Both ends of a hollow aluminium rail, 200 mm wide and 36 mm high, have to be closed against slag, and the closure must also stop the carriage that runs on the rail. In each end face are two M5 threads, 13 mm deep, 72 mm either side of the middle and 7 mm above the underside. A rubber buffer with an M4 stud, 5 mm long, sits on the inner side, 28 mm above the underside. Seen from outside, it is 22 mm right of the middle at one end and 22 mm left at the other. The drive can press on it with 560 N. At two per machine, 400 are made a year.

When the carriage runs home it pushes this plate off the rail, so I treat it as a beam between its two screws. The force acts 50 mm from one screw and 94 mm from the other: 560 x 50 x 94 / 144 = 18,300 N mm. In 6 mm plate, less the buffer's hole, that gives about 95 MPa. The buffer sits above the screws, so the plate also pries on its lower edge, and the screws share 560 x 28 / 7 = 2,240 N. Six millimetres also hold the whole 5 mm stud in thread.

The buffer changes sides from one end to the other. Threads on both sides of the middle let one plate serve both ends, and the spare one stays empty.

The outline is that of the rail, 200 x 36 mm with 1.5 mm corners, laser-cut. The M5 holes are countersunk, so the outer face is flush. Countersinks and threads are made in a jig, then the plate is tumbled and anodised.

The model, in build123d:

```python
"""Rail end, drawn lying on its inner face: x runs from the rail's middle, y up from its underside, z outward."""

from build123d import *

CLEAR = {3: 3.4, 4: 4.5, 5: 5.5, 6: 6.6, 8: 9}
SINK = {4: 9, 5: 11.2}  # ISO 10642 heads
RAIL_W = 200
RAIL_H = 36
RAIL_BOSS_X = 72
RAIL_END_T = 6
RAIL_END_Z = 7
BUFFER_X = 22
BUFFER_Z = 28
UP = (0, 0, 1)
UNDER = (Align.CENTER, Align.CENTER, Align.MAX)
BOTH = (-1, 1)


def at(point, normal=UP, x_dir=None):
    return Location(Plane(point, x_dir=x_dir, z_dir=normal))


def on(points, normal=UP):
    return Locations(*[at(p, normal) for p in points])


def bore(d, depth):
    Cylinder(d / 2, depth, align=UNDER, mode=Mode.SUBTRACT)


def sink(d, mouth):
    """A 90 degree countersink or lead-in on a hole of d."""
    Cone(d / 2, mouth / 2, (mouth - d) / 2, align=UNDER, mode=Mode.SUBTRACT)


def slab(w, h, r, z0, z1, centre=(0, 0), mode=Mode.ADD):
    with BuildSketch(Plane.XY.offset(z0)) as section:
        with Locations(centre):
            RectangleRounded(w, h, r)
    extrude(section.sketch, z1 - z0, mode=mode)


with BuildPart() as plate:
    slab(RAIL_W, RAIL_H, 1.5, 0, RAIL_END_T, (0, RAIL_H / 2))
    with on([(s * RAIL_BOSS_X, RAIL_END_Z, RAIL_END_T) for s in BOTH]):
        bore(CLEAR[5], RAIL_END_T)
        sink(CLEAR[5], SINK[5])
    with on([(s * BUFFER_X, BUFFER_Z, RAIL_END_T) for s in BOTH]):  # one plate serves both ends
        bore(4, RAIL_END_T)

result = plate.part
```
